- Closes the lower end of a robot's vertical axis and holds the bottom of its front cover.
- Dimensions: x runs across from the axis' centre line, w forward from the floor of the housing's belt trench.
- The housing's end face is 96 mm wide, from w -20 to 24. It has four M3 threads, 6 deep, at x ±44, w 20 and -15.5.
- The cover is 76 wide with its back at w 34.5. Its two M3 screws enter from the front at x ±15.5, 3.2 below the housing's end face.
- A tool plate slides past in front of the cover, its back at w 42.
- The load is the cover, about 2 N shared with the top end, plus knocks. Silicone drips may land on it.
- Yearly need: 500.

The screws that hold the cover enter the plate's edge, and that sets the thickness. In 6.35 mm plate an M3 thread at mid-thickness leaves 1.7 mm on each side. Thin sheet would need a bent flange and inserts there.

The outline is laser-cut from 6061-T6: 96 wide over the housing, then a tongue 76 wide that runs forward to w 34.5 and meets the cover's back. The tongue is as wide as the cover, so the two finish flush at the sides.

Four counterbores, 3.35 deep, sink the M3 heads below the surface and leave 3 mm under them. An M3 x 8 screw then has 5 mm in the housing's thread. The two edge holes are tapped 6 deep in a jig. Corners are rounded to 1 mm, and the plate is anodised.

The model, in build123d:

```python
"""Z bottom plate. Drawn upside down: y is the brief's w, and z runs down from the housing's end face."""

from build123d import *

END_PLATE = 6.35
PITCH = {3: 0.5, 4: 0.7, 5: 0.8, 6: 1, 10: 1, 15: 1.5}  # M10 and M15 are fine threads
CLEAR = {3: 3.4, 4: 4.5, 5: 5.5, 6: 6.6}
COUNTERBORE = {3: 6.1, 4: 7.5, 5: 9.5, 6: 11}
PROFILE_W = 96
PORT_V = 44
COVER_W = 76
COVER_SCREW_V = 15.5
LIP_TOP = 24
Z_BACK = -20
Z_PORTS, Z_COVER_BACK = (20, -15.5), 34.5
END_SINK = END_PLATE - 3
UP = (0, 0, 1)
BACK = (0, 1, 0)
HANG = (Align.CENTER, Align.CENTER, Align.MAX)
SIDES = (-1, 1)


def facing(point, way=UP):
    """A place at the point, with its z axis along the way."""
    return Plane(origin=point, z_dir=way).location


def span(a0, a1, b0, b1, mode=Mode.ADD):
    """A rectangle between two pairs of edges, in the open sketch."""
    with Locations(((a0 + a1) / 2, (b0 + b1) / 2)):
        Rectangle(abs(a1 - a0), abs(b1 - b0), mode=mode)


def drilled(mouths, way, d, depth):
    """Holes that go in against the way."""
    with Locations(*[facing(p, way) for p in mouths]):
        Cylinder(d / 2, depth, align=HANG, mode=Mode.SUBTRACT)


def tapped(mouths, way, size, depth):
    """Blind threads, drilled three pitches deeper."""
    drilled(mouths, way, size - PITCH[size], depth + 3 * PITCH[size])
    drilled(mouths, way, size, depth)


def counterbored(mouths, way, size, sink, depth):
    drilled(mouths, way, CLEAR[size], depth)
    drilled(mouths, way, COUNTERBORE[size], sink)


def pair(u, v, w):
    return [(u, s * v, w) for s in SIDES]


def ports(u, heights):
    """Screw ports in the side walls of an axis profile."""
    return [p for w in heights for p in pair(u, PORT_V, w)]


back = Z_BACK
port_heights = Z_PORTS

with BuildPart() as plate:
    with BuildSketch() as outline:
        span(-PROFILE_W / 2, PROFILE_W / 2, back, LIP_TOP)
        span(-COVER_W / 2, COVER_W / 2, LIP_TOP, Z_COVER_BACK)
        fillet(outline.vertices(), 1)
    extrude(amount=END_PLATE)
    counterbored([(v, w, END_PLATE) for _, v, w in ports(0, port_heights)], UP, 3, END_SINK, END_PLATE)
    tapped([(s * COVER_SCREW_V, Z_COVER_BACK, END_PLATE / 2) for s in SIDES], BACK, 3, 6)

result = plate.part
```
